Five wires join a servo motor's encoder to its drive through a socket on top of its cover: 5 V and its return, a data pair and the shield. Datum: the centre of the socket's underside, z up.

- Cover: flat seat at z = -1.2 in a pocket of 18.2 by 14.6, R2, with a window of 7.6 by 5.6, R1.5. A rubber gasket 1.5 thick lies between, and must be closed to 1.2.
- Five contacts, 0.8 across, from z = -9.8 to 7.2, at x = -2.2 to 2.2 in steps of 1.1 and alternately at y = -1.1 and 1.1. Each has a collar 1.2 across at z = -0.7 to -0.2.
- Two jack screws at (-5.8, 1.2) and (5.8, 3.4): M2 shank, head 3.6 across from z = 2.7 to 7.4. The plug is tightened onto them.
- The plug's nose is 6 wide between the screws.
- Up to 11 high; about 99 °C; IP65 with the plug on. 30,000 a year.

The contacts must be tight and exactly placed, so the socket is moulded round them, in flame-retardant PBT with 30% glass, which bears the heat. The mould parts at the underside of the base.

A shroud with 1 mm walls rises to 9.4, which shelters the contact tips by 2.2. Its floor and the spigot below hold each contact over 3.6 of length, with the collar buried in the spigot. That spigot, 7.5 by 5.5, also centres the socket in the cover's window.

A rim 0.9 wide and 1.2 high runs round the underside and stands on the cover. The screws then pull plastic onto metal, and the gasket is always squeezed by the same 0.3.

Each jack screw stands in a block 5.2 square with a rib beside it, over a seat 2.7 thick. The blocks end at 7.2, 0.2 below the screw heads, so the plug tightens on metal. The shroud's side walls drop to the same level to let the plug down.

The part in build123d (millimetres):

```python
"""Encoder socket."""

import functools
from build123d import *

DRAFT, CORE_DRAFT = 1, 2
SOCKET_PLAY = 0.1
PORT_BASE, PORT_SHROUD, PORT_WALL = (18, 14.4, 2.4, 2), (11.4, 9, 9.4, 1), 1  # wide, long, high, corner
JACKS, JACK_BOSS_D, JACK_BOSS_H, JACK_D = [(-5.8, 1.2), (5.8, 3.4)], 5.2, 7.2, 3.6  # staggered, so the plug fits one way
JACK_CORNERS, JACK_RIB_W, JACK_RIB_L = (2.2, 1), 1.2, 5.4  # each screw stands in a square block, with a rib behind it
JACK_HEAD = 4.7
JACK_SEAT = 2.7
GASKET_SET = 1.2
PORT_RIM = 0.9
PORT_WINDOW, PORT_FLOOR, PORT_SPIGOT = (7.6, 5.6, 1.5), 1.4, 2.2
SIGNAL_D, SIGNAL_L, SIGNAL_TOP, SIGNAL_PITCH = 0.8, 17, 7.2, 1.1
SIGNAL_COLLAR = (1.2, 9.1, 0.5)  # anchors the contact in the moulding
SIGNAL_PINS = [(k * SIGNAL_PITCH, SIGNAL_PITCH * (1 if k % 2 else -1), SIGNAL_TOP - SIGNAL_L) for k in range(-2, 3)]
ON = (Align.CENTER, Align.CENTER, Align.MIN)


def wire_pin(d, length, collar=None):
    """collar is (across, from the foot, thick)."""
    with BuildPart() as pin:
        Cylinder(d / 2, length, align=ON)
        chamfer(pin.edges().filter_by(GeomType.CIRCLE), d / 5)
        if collar:
            with Locations((0, 0, collar[1])):
                Cylinder(collar[0] / 2, collar[2], align=ON)
    return pin.part


@functools.cache
def make_encoder_socket():
    wide, long, high, corner = PORT_SHROUD
    with BuildPart() as socket:
        with BuildSketch():
            RectangleRounded(PORT_BASE[0], PORT_BASE[1], PORT_BASE[3])
        extrude(amount=PORT_BASE[2], taper=DRAFT)
        fillet(socket.faces().sort_by(Axis.Z)[-1].edges(), 0.3)
        with BuildSketch():
            RectangleRounded(wide, long, corner)
        extrude(amount=high, taper=DRAFT / 2)
        with BuildSketch(Plane.XY.offset(high)):
            RectangleRounded(wide - 2 * PORT_WALL, long - 2 * PORT_WALL, corner / 2)
        extrude(amount=PORT_FLOOR - high, taper=DRAFT / 2, mode=Mode.SUBTRACT)
        # the side walls drop to the level of the screws: one round its screw, the other for most of its length
        with Locations((*JACKS[0], JACK_BOSS_H)):
            Cone(JACK_D / 2 + 0.2, JACK_D / 2 + 0.3, high, align=ON, mode=Mode.SUBTRACT)
        with Locations((JACKS[1][0], long / 4, JACK_BOSS_H)):
            Box(JACK_BOSS_D - 0.2, long - 2, high, align=ON, mode=Mode.SUBTRACT)
        for (x, y), radius, side in zip(JACKS, JACK_CORNERS, (-1, 1)):
            rib = (x + side * (JACK_BOSS_D - JACK_RIB_W) / 2, y - JACK_RIB_L / 2)
            for place, size in (((x, y), (JACK_BOSS_D, JACK_BOSS_D, radius)), (rib, (JACK_RIB_W, JACK_RIB_L, 0.4))):
                with BuildSketch(Plane.XY.offset(JACK_BOSS_H)):
                    with Locations(place):
                        RectangleRounded(*size)
                extrude(amount=-JACK_BOSS_H, taper=-DRAFT / 2)
        with Locations(*JACKS):
            with Locations((0, 0, JACK_SEAT)):
                Cone(JACK_D / 2 + 0.05, JACK_D / 2 + 0.1, JACK_HEAD, align=ON, mode=Mode.SUBTRACT)
            Cone(1.1, 1.15, JACK_SEAT, align=ON, mode=Mode.SUBTRACT)
        with BuildSketch():  # a rim stands on the cover and sets the gasket's squeeze
            RectangleRounded(PORT_BASE[0], PORT_BASE[1], PORT_BASE[3])
            offset(amount=-PORT_RIM, mode=Mode.SUBTRACT)
        extrude(amount=-GASKET_SET)
        with BuildSketch():  # spigot into the cover
            RectangleRounded(PORT_WINDOW[0] - SOCKET_PLAY, PORT_WINDOW[1] - SOCKET_PLAY, PORT_WINDOW[2])
        extrude(amount=-PORT_SPIGOT, taper=CORE_DRAFT)
        with Locations(*SIGNAL_PINS):
            add(make_signal_contact(), mode=Mode.SUBTRACT)
    return socket.part


@functools.cache
def make_signal_contact():
    return wire_pin(SIGNAL_D, SIGNAL_L, SIGNAL_COLLAR)


result = make_encoder_socket()
```
